Gripper side wall, 600 a year, left and right alike. Coordinates (y, z) from flange axis and tool face, mm.

- 80 mm beams: (±170, −100), (±590, −100), M8 ports at ±30
- Stripper beam: (493, −604), M8 at y ±19
- Beam pad: M8 at y 0, ±70; z −70, −130
- 1,270 rail: z −710, M5 every 60 from −600 to 600; 12 mm stop pins (−632, −693), (642, −693)
- 20 mm shaft bearings: (−560, −240), (600, −607), M10 on 64 square
- Rack roller: 12 mm, (600, −666)
- Clamp cylinder: (0, −565), M6 on 38 square; 32 mm guide bushes ±110 beside it, M5 on 43 circle
- Cup mounts: M8 (270, −710), (450, −710), (−285, −710), (−285, −750)
- Regulator: M6 (600±15, −195)
- Hose clip: M8 (196, −250)
- Single screw: M8 (−120, −228)

Swinging puts 1 kN sideways on the rail. Hoses touch it. Save weight.

Everything on this wall lies in one plane, so it is one flat plate, and its holes place the rail, bearings and cylinder to each other. I take 12 mm 6061-T6, 1,320 × 720 mm. The blank weighs 31 kg, and the windows bring it to about 18.

The windows leave uprights between the beams and the rail. At the narrowest level 366 mm of width is left, and 1 kN on a 384 mm lever gives 384,000 / (366 × 12²/6) = 44 MPa. That is safe, but the plate will sway visibly, so I wouldn't go thinner. The band along the rail has only short slots, to keep the rail straight.

All holes go right through, so the same plate serves left and right, with screws from either face. The 12 mm also gives M10 a full thread.

Outline and windows are laser-cut. A router then breaks their edges by 0.3 mm so that hoses don't chafe, a jig places the threads and reamed holes, and paint comes last, with the threads and reamed holes plugged.

The part in CadQuery (millimetres):

```python
"""Side plate, drawn lying flat: X and Y are the wall's y and z, and Z is its thickness."""

import math
import cadquery as cq

LEAD_IN = 0.8
CLEAR = {3: 3.4, 4: 4.5, 5: 5.5, 6: 6.6, 8: 9, 10: 11, 12: 13.5, 16: 17.5, 20: 22, 24: 26}


def polar(length, angle):
    return length * math.cos(math.radians(angle)), length * math.sin(math.radians(angle))


def circle_of(count, diameter, start=0.0, centre=(0, 0)):
    return [(centre[0] + x, centre[1] + y) for x, y in (polar(diameter / 2, start + 360 * k / count) for k in range(count))]


def corners_of(width, height, centre=(0, 0)):
    return [(centre[0] + sx * width / 2, centre[1] + sy * height / 2) for sx, sy in ((1, -1), (1, 1), (-1, 1), (-1, -1))]


def plus(a, b):
    return a[0] + b[0], a[1] + b[1]


COVER = 3
PLATE_THICK = 12
PLATE_SIZE = (1320, 720)
PLATE_MIDDLE = -405
PROFILE_PORTS = corners_of(60, 60)
BEAM_Z = -100
CROSS_BEAMS = [(-170, BEAM_Z), (170, BEAM_Z), (-590, BEAM_Z), (590, BEAM_Z)]
PAD_SCREWS = [(y, z) for y in (-70, 0, 70) for _, z in PROFILE_PORTS[:2]]
RAIL_Z = -710
RAIL_HOLES, RAIL_STOPS = range(-600, 601, 60), [(y, RAIL_Z + 17) for y in (-632, 642)]
STRIPPER_FACE = 460
STRIPPER_SECTION = (60, 30)
STRIPPER_AT = (STRIPPER_FACE + COVER + STRIPPER_SECTION[0] / 2, -604)
STRIPPER_PORTS = [(-19, 0), (19, 0)]
RACK_MODULE = 2
RACK_TEETH = 30
RACK_SIDE = 20
RACK_Z = -655
DRIVE_AT = (600, RACK_Z + RACK_SIDE - RACK_MODULE + RACK_MODULE * RACK_TEETH / 2)  # the tube that carries both pinions
ROLLER_D = 22
ROLLER_AT = (DRIVE_AT[0], RACK_Z - ROLLER_D / 2 - 0.05)  # under each pinion a roller keeps the rack in mesh and carries the floor's back
REGULATOR_AT, REGULATOR_SCREWS = (600, -195), [(-15, 0), (15, 0)]
HOSE_CLIP_AT = (170, -250)
HOSE_CLIP_SCREW = (26, 0)
WINDOW_LUG = (-120, -228)
CLAMP_Z = -565
CLAMP_GUIDES = (-110, 110)
CYLINDER_HOLES = corners_of(38, 38)
GUIDE_HOLES = circle_of(4, 43, 45)
FLAP_SHAFT_AT = (-560, -240)
FLAP_UNIT_HOLES = corners_of(64, 64)
CUP_BOLTS = (270, 450)
HANGER_Y = -285
HANGER_SCREWS = (RAIL_Z, -750)


def mirrored(points):
    return [(side * y, z) for y, z in points for side in (1, -1)]


def window(corners, r):
    """A window's solid, with its corners rounded."""
    return cq.Workplane("XY").polyline(corners).close().extrude(PLATE_THICK).edges("|Z").fillet(r)


def on_top(plate, points):
    return plate.faces(">Z").workplane(origin=(0, 0, 0)).pushPoints(points)


SIDE_PLATE_HOLES = [
    (5, [(y, RAIL_Z) for y in RAIL_HOLES] + [plus((y, CLAMP_Z), p) for y in CLAMP_GUIDES for p in GUIDE_HOLES]),
    (8, [WINDOW_LUG, plus(HOSE_CLIP_AT, HOSE_CLIP_SCREW), *((y, RAIL_Z) for y in CUP_BOLTS), *((HANGER_Y, z) for z in HANGER_SCREWS), *(plus((0, BEAM_Z), p) for p in PAD_SCREWS)]),
    (10, [plus(FLAP_SHAFT_AT, p) for p in FLAP_UNIT_HOLES]),
    (CLEAR[6], [plus((0, CLAMP_Z), p) for p in CYLINDER_HOLES] + [plus(REGULATOR_AT, p) for p in REGULATOR_SCREWS]),
    (CLEAR[8], [plus(b, p) for b in CROSS_BEAMS for p in PROFILE_PORTS] + [plus(STRIPPER_AT, p) for p in STRIPPER_PORTS]),
    (CLEAR[10], [plus(DRIVE_AT, p) for p in FLAP_UNIT_HOLES]),
    (32.5, [FLAP_SHAFT_AT, DRIVE_AT, *((y, CLAMP_Z) for y in (0, *CLAMP_GUIDES))]),
    (16, CROSS_BEAMS[2:])]

plate = (
    cq.Workplane("XY", origin=(0, PLATE_MIDDLE, 0))
    .box(*PLATE_SIZE, PLATE_THICK, centered=(True, True, False))
    .edges("|Z").fillet(35)
)

side_window = window([(235, -190), (235, -500), (310, -520), (320, -580), (530, -580), (530, -305), (505, -280), (505, -190)], 22)
middle_window = window([(-140, -502), (140, -502), (140, -198), (-80, -198), (-80, -265), (-140, -265)], 25)
plate = plate.cut(side_window).cut(side_window.mirror("YZ")).cut(middle_window)

for length, width, turn, points in ((215, 44, 0, mirrored([(415, -105)])), (270, 42, 90, mirrored([(600, -440)])),
                                    (140, 50, 0, mirrored([(y, -668) for y in (90, 270, 450)])),
                                    (205, 20, 0, mirrored([(160, -738)])), (170, 20, 0, mirrored([(400, -738)])),
                                    (310, 14, 0, [(130, -163)]), (114, 16, 0, [(-209, CLAMP_Z)]), (78, 20, 0, [(-570, -738)])):
    plate = on_top(plate, points).slot2D(length, width, turn).cutThruAll()

for diameter, points in SIDE_PLATE_HOLES:
    plate = on_top(plate, points).hole(diameter)

# reamed holes with a lead-in
plate = on_top(plate, [*RAIL_STOPS, ROLLER_AT]).cskHole(12, 12 + 2 * LEAD_IN, 90)

result = plate
```
